The turning ring of a tracker's slewing drive carries the panel table on its top face, at height 110 mm (all heights are from the drive's base), with 36 M20 bolts on a 584.2 mm circle, and runs on sixty 25 mm balls on a 525 mm circle at height 75, each loaded with up to 40 kN at 45 degrees, round a fixed ring 522 mm across. A one-start hourglass worm turns it once in 90 turns: its axis lies 352 mm from the ring's at height 77, its thread reaches in to 308 mm from the ring's axis and its groove floor lies at 319.5 mm, and it must hold 105.8 kN m at rest. The housing leaves room to 329 mm radius, but only to 323 beside the worm at height 77, and down to height 36, a lower seal wipes a face at height 50 out to 271 mm radius, an upper seal needs a foothold at height 105, and 1,500 rings a year work in dust and rain.

Bearing ring and worm wheel are one piece, because the bolt circle leaves no room for a separate rim. M20 threads on 584.2 mm sit 7 mm from the ball track and 4.4 mm from the deepest tooth gap, so I can't cut deeper teeth.

I take a rolled ring of 42CrMo4 and turn it to 652 mm outside and 66 mm high. The 90 teeth are throated to a 40 mm radius at the worm's height, so their tips lie at 318 mm there and clear the groove's floor by 1.5 mm. The gaps go down to 306.5 mm, 1.5 mm beyond the thread's crest, with rounded roots against the bending at 105.8 kN m. Hobbing with radial feed suits this tooth at 1,500 a year.

Track and teeth are induction hardened and the track is ground; the bolt threads stay soft. Two grease nipples sit sunk in the top face between bolts, each with a 4 mm way to the track.

The model, in CadQuery:

```python
"""Outer ring."""

import cadquery as cq
from math import asin, cos, pi, radians, sin, sqrt, tan

INNER_TOP = 99
OUTER_BOTTOM, OUTER_TOP, OUTER_D, BEVEL_IN, BEVEL_HIGH = 44, 110, 652, 3, 8
BALL_CIRCLE, RING_GAP, EDGE = 525, 3, 1
BREAK = 0.4  # on the cut edges and the mouths of holes that a hand meets
OUTER_BORE = BALL_CIRCLE + RING_GAP
PLACES = 36
OUTER_CIRCLE = 584.2
BOLT, BOLT_CORE = 20, 17.5
BOLT_THREAD = 40
BOLT_DRILL = 48
FRONT = -90  # the worm lies at this angle
OUTER_ANGLES = [FRONT + k * 360 / PLACES for k in range(PLACES)]
BALL = 25
BALL_Z = 75
BALL_PLAY = 0.02
TRACK_R = 13
ARCH = (TRACK_R - BALL / 2 - BALL_PLAY) * cos(radians(45))  # each arc's centre lies this far past the ball's, both ways
GROOVE_WIDTH, GROOVE_DEPTH, LIP_DROP = 4, 5, 6
LIP_RECESS_D, LIP_RECESS_TOP = 548, 50
TEETH, AXIS_Z, CENTRES, THROAT_R = 90, 77, 352, 40
MEAN_R, PRESSURE, ADDENDUM, CLEARANCE, ROOT_CORNER = 313, 20, 5, 1.5, 3
WRAP, FLARE = 50, 8  # a gap runs so far round the worm each way, and widens as it goes, to pass the thread's ends
CREST_R = MEAN_R - ADDENDUM
FLOOR_R = MEAN_R + ADDENDUM + CLEARANCE
NIPPLE = 8
WELL_ANGLES = (95, 275)
WELL_D = 17
WELL_DEPTH = 13
NIPPLE_CORE = 7
NIPPLE_THREAD = 7.5
WAY = 4
WAY_SLOPE = 12
WAY_LENGTH = (OUTER_CIRCLE - BALL_CIRCLE) / 2 / cos(radians(WAY_SLOPE))
WELL_DRILL = OUTER_TOP - BALL_Z + WAY_LENGTH * sin(radians(WAY_SLOPE)) + WAY / 2


def polar(circle, angle, z):
    return circle / 2 * cos(radians(angle)), circle / 2 * sin(radians(angle)), z


def radial(circle, angle, z, slope=0):
    """A place whose z looks toward the ring's axis, and up by slope."""
    return (
        cq.Location((0, 0, 0), (0, 0, 1), angle)
        * cq.Location((circle / 2, 0, z))
        * cq.Location((0, 0, 0), (0, 1, 0), slope - 90)
    )


def turned(points):
    """An outline of (radius, z), revolved about Z."""
    return cq.Workplane("XZ").polyline(points).close().revolve(360, (0, 0, 0), (0, 1, 0))


def drilled(*steps, sunk=False):
    """The room of a hole that runs down from z = 0 in steps of (diameter, depth) and ends in the drill's point; a sunk mouth has its edge broken."""
    outline, top = [(0, 0)], 0
    for d, depth in steps:
        outline += [(d / 2, -top), (d / 2, -depth)]
        top = depth
    if sunk:
        outline[1:2] = [(steps[0][0] / 2 + BREAK, 0), (steps[0][0] / 2, -BREAK)]
    return turned(outline + [(0, -top - d / 2 / tan(radians(59)))])


def placed(body, places):
    """A copy of the body at each of the places."""
    return cq.Workplane("XY").pushPoints(places).eachpoint(body.val())


def track():
    """The room of the balls: four arcs that touch each ball at 45 degrees.."""
    r = BALL_CIRCLE / 2
    apex = sqrt(TRACK_R**2 - ARCH**2) - ARCH
    touch = (BALL / 2 + BALL_PLAY) * cos(radians(45))
    return (
        cq.Workplane("XZ")
        .moveTo(r + apex, BALL_Z)
        .threePointArc((r + touch, BALL_Z - touch), (r, BALL_Z - apex))
        .threePointArc((r - touch, BALL_Z - touch), (r - apex, BALL_Z))
        .threePointArc((r - touch, BALL_Z + touch), (r, BALL_Z + apex))
        .threePointArc((r + touch, BALL_Z + touch), (r + apex, BALL_Z))
        .close()
        .revolve(360, (0, 0, 0), (0, 1, 0))
    )


def seal_groove(wall, z):
    return turned([(wall + u * GROOVE_DEPTH, z + v * GROOVE_WIDTH / 2) for u, v in ((-1, -1), (1, -1), (1, 1), (-1, 1))])


def half_tooth(r):
    """Half the angle, in radians, that a tooth takes up at radius r on the worm's level, where its flanks are straight."""
    return pi / 2 / TEETH + asin(MEAN_R * sin(radians(PRESSURE)) / r) - radians(PRESSURE)


def half_gap(r):
    return pi / TEETH - half_tooth(r)


def groove_section(half_angle, mouth, floor, wider):
    """A groove on +X between two radii from the wheel's axis, so much wider on each side, with a rounded floor."""
    side = [(r * cos(half_angle(r)), r * sin(half_angle(r)) + wider) for r in (mouth, floor)]
    section = cq.Wire.makePolygon([cq.Vector(x, y, 0) for x, y in side + [(x, -y) for x, y in side[::-1]]], close=True)
    return section.fillet2D(ROOT_CORNER, cq.Workplane(obj=section).vertices("<X").vals())


def tooth_gap():
    """One gap, on +X about z = 0: the path of the thread round the worm's axis, while the wheel moves on one pitch a turn."""
    sections = [
        groove_section(half_gap, FLOOR_R, CREST_R - CLEARANCE, FLARE * (1 - cos(radians(a))))
        .rotate(cq.Vector(CENTRES, 0, 0), cq.Vector(CENTRES, 1, 0), a)
        .rotate(cq.Vector(0, 0, 0), cq.Vector(0, 0, 1), a / TEETH)
        for a in range(-WRAP, WRAP + 1, 20)
    ]
    return cq.Workplane(obj=cq.Solid.makeLoft(sections))


def outer_outline():
    r, tip = OUTER_BORE / 2, OUTER_D / 2
    return [(r, OUTER_TOP - EDGE), (r + EDGE, OUTER_TOP), (tip - BEVEL_IN, OUTER_TOP), (tip, OUTER_TOP - BEVEL_HIGH),
            (tip, OUTER_BOTTOM + BEVEL_HIGH), (tip - BEVEL_IN, OUTER_BOTTOM), (LIP_RECESS_D / 2 + BREAK, OUTER_BOTTOM),
            (LIP_RECESS_D / 2, OUTER_BOTTOM + BREAK), (LIP_RECESS_D / 2, LIP_RECESS_TOP), (r, LIP_RECESS_TOP)]


throat = (
    cq.Workplane("XZ")
    .moveTo(MEAN_R + ADDENDUM + THROAT_R, AXIS_Z)
    .circle(THROAT_R)
    .revolve(360, (0, 0, 0), (0, 1, 0))
)
ring = turned(outer_outline()).cut(throat).cut(track()).cut(seal_groove(OUTER_BORE / 2, INNER_TOP + LIP_DROP))

bolt_hole = drilled((BOLT, BOLT_THREAD), (BOLT_CORE, BOLT_DRILL), sunk=True)
ring = ring.cut(placed(bolt_hole, [polar(OUTER_CIRCLE, a, OUTER_TOP) for a in OUTER_ANGLES]))

# two sunk nipples, each with a way to the track
well = drilled((WELL_D, WELL_DEPTH), (NIPPLE, WELL_DEPTH + NIPPLE_THREAD), (NIPPLE_CORE, WELL_DRILL), sunk=True)
ring = ring.cut(placed(well, [polar(OUTER_CIRCLE, a, OUTER_TOP) for a in WELL_ANGLES]))
way = drilled((WAY, WAY_LENGTH))
ring = ring.cut(placed(way, [radial(BALL_CIRCLE, a, BALL_Z, WAY_SLOPE) for a in WELL_ANGLES]))

# the teeth's edges are broken by hand before hardening, and are drawn as cut
gap_places = [cq.Location((0, 0, AXIS_Z), (0, 0, 1), FRONT + k * 360 / TEETH) for k in range(TEETH)]
ring = ring.cut(placed(tooth_gap(), gap_places))

result = ring
```
